This part is a rover's axle: it houses a wheel drive in each end and carries the wheels. Four are needed a year.

Measured from its middle, two clamps of 12 mm width and 50.85 mm bore grip it at ±66. The wheels' middle planes lie at ±211. Each drive is a cartridge of 47.95 mm diameter that reaches 67 mm into the tube, with a gear motor 42 mm across behind it; its shoulder stops against the tube's end at ±187. Four M4 threads in the cartridge lie at ±167 and must take screws from outside. The cartridge must fit in one angular position only, with the motor's socket on top. The sockets lie at ±9.5, and a hand has to plug them in from above, between the clamps.

A bump puts 260 N upward on one wheel. The ends are exposed to sand and rain.

Drawn 6061-T6 tube of 50.8 x 1.65 mm fits the clamps as it comes and needs little work. It is faced to 374 mm. Its 47.5 mm bore is too tight for the cartridge, so each end is bored to 48 mm over a depth of 68 mm, 1 mm more than the cartridge needs.

The screw holes, 4.5 mm, stand at 0, 80, 180 and 280 degrees. That pattern matches in one position only.

A window of 84 x 30 mm is milled in the top wall for fingers and plugs. It is the weakest place: the moment between the clamps is at most 260 N x 145 mm = 37.7 N m, and the open section keeps about 1,600 mm³, so the stress is near 24 MPa. The alloy yields at about 275.

Milling alone leaves the window's edges sharp, and along its sides the outer edge is an acute one of about 54 degrees, which can cut a finger. So all its edges, outside and inside, are broken by 0.3 mm before the tube is anodised.

Black anodising protects the exposed ends.

The part in CadQuery (millimetres):

```python
"""Axle tube. It lies along z with its middle at z = 0, and +x is up.
TUBE_END, MOTOR_Z and TUBE_SCREW_Z count from a wheel's middle plane, positive outward."""

import cadquery as cq

TRACK = 422
CLEAR = {3: 3.4, 4: 4.5, 5: 5.5, 6: 6.6}  # clearance holes
TUBE_D, TUBE_WALL, TUBE_BORE, TUBE_END = 50.8, 1.65, 48, -24
TUBE_L = TRACK + 2 * TUBE_END
TUBE_WINDOW = (84, 30)  # fingers reach the motors' sockets through it
WINDOW_BREAK = 0.3  # of the window's edges, outside and inside, which would cut them
MOTOR_Z = -91  # face of the gearhead
TUBE_SCREW_Z, TUBE_SCREW_ANGLES = -44, (0, 80, 180, 280)  # unevenly spaced, so that a drive fits only with its socket under the window

TUBE_SEAT = TRACK / 2 + MOTOR_Z - 1
TUBE_SECTION = [(TUBE_BORE / 2, TUBE_L / 2), (TUBE_D / 2, TUBE_L / 2), (TUBE_D / 2, -TUBE_L / 2), (TUBE_BORE / 2, -TUBE_L / 2),
                (TUBE_BORE / 2, -TUBE_SEAT), (TUBE_D / 2 - TUBE_WALL, 0.3 - TUBE_SEAT), (TUBE_D / 2 - TUBE_WALL, TUBE_SEAT - 0.3), (TUBE_BORE / 2, TUBE_SEAT)]


def tube_holes():
    hole = cq.Workplane("YZ").circle(CLEAR[4] / 2).extrude(TUBE_D)
    return [hole.rotate((0, 0, 0), (0, 0, 1), angle).translate((0, 0, s * (TRACK / 2 + TUBE_SCREW_Z)))
            for s in (-1, 1) for angle in TUBE_SCREW_ANGLES]


def tube_window():
    return cq.Workplane("YZ").slot2D(*TUBE_WINDOW, angle=90).extrude(TUBE_D)


tube = (
    cq.Workplane("XZ")
    .polyline([(-r, z) for r, z in TUBE_SECTION])  # the seam of the round faces lies opposite the window
    .close()
    .revolve(360, (0, 0, 0), (0, 1, 0))
)
tube = tube.faces("|Z").edges(cq.selectors.RadiusNthSelector(0)).chamfer(0.5)
tube = tube.faces("|Z").edges(cq.selectors.RadiusNthSelector(-1)).chamfer(0.4)

tube = tube.cut(tube_window())
tube = (
    tube.edges("not |X")  # not the short lines across the wall
    .filter(lambda e: e.Center().x > 0 and abs(e.Center().z) < TUBE_WINDOW[0] / 2 + 1)
    .chamfer(WINDOW_BREAK)
)

for hole in tube_holes():
    tube = tube.cut(hole)

result = tube
```
